A delivery robot's motor driver, rated 2 x 15 A, is mounted on the inside of a 3 mm aluminium side wall, painted black on both faces, and this part helps to carry its heat away on the outside. The driver's base is 76 x 50 mm, with M3 threads 6 mm deep at ±33 mm along and ±20 mm up from its middle; the wall has matching clearance holes. Around the same middle the wall is flat for 58 mm of height and free for 310 mm of length. Tyres turn 11 mm off the wall and throw up water. Twenty are needed a year.

The wall already conducts, so the part only has to thicken it where the driver heats it. A flat 2 mm plate of 5052 raises the metal's section from 3 to 5 mm, which carries two thirds more heat lengthwise. At 180 x 56 mm it covers 2.7 times the driver's base and stays 1 mm inside each of the wall's bends. Fins would catch mud and use up the 11 mm to the tyres; the plate leaves 9.

It is laser cut with 3 mm corners and tumbled, and its outer face is then painted black, with the back masked. Left bare, at 50 °C in air of 20 °C that face would radiate 0.2 W (emissivity 0.1); painted, it gives 1.8 W (0.9), as much as the black paint that it covers. The back stays bare, since this alloy stands the weather and a second coat in the joint would only add to the wall's own. That one, about 0.1 mm at 0.2 W/mK, costs 0.13 K per watt over the driver's base, and can stay. The driver's own four screws hold it, through 3.4 mm holes. An M3 x 10 screw passes 5 mm of metal and keeps 5 mm in the 6 mm thread.

The model, in CadQuery:

```python
"""Cooling plate. Outside the tub's wall, opposite a motor driver.
Its outer face, z = 0, is painted black; the back stays bare."""

import cadquery as cq

CLEAR = {3: 3.4, 4: 4.5, 5: 5.5, 6: 6.6}
SHEET = 2
COOLING_PLATE = (180, 56)
DRIVER_SCREWS = [(x, y) for x in (-33, 33) for y in (-20, 20)]

plate = (
    cq.Workplane("XY")
    .rect(*COOLING_PLATE)
    .extrude(SHEET)
    .edges("|Z")
    .fillet(3)
    .cut(cq.Workplane("XY").pushPoints(DRIVER_SCREWS).circle(CLEAR[3] / 2).extrude(SHEET))
)

result = plate
```
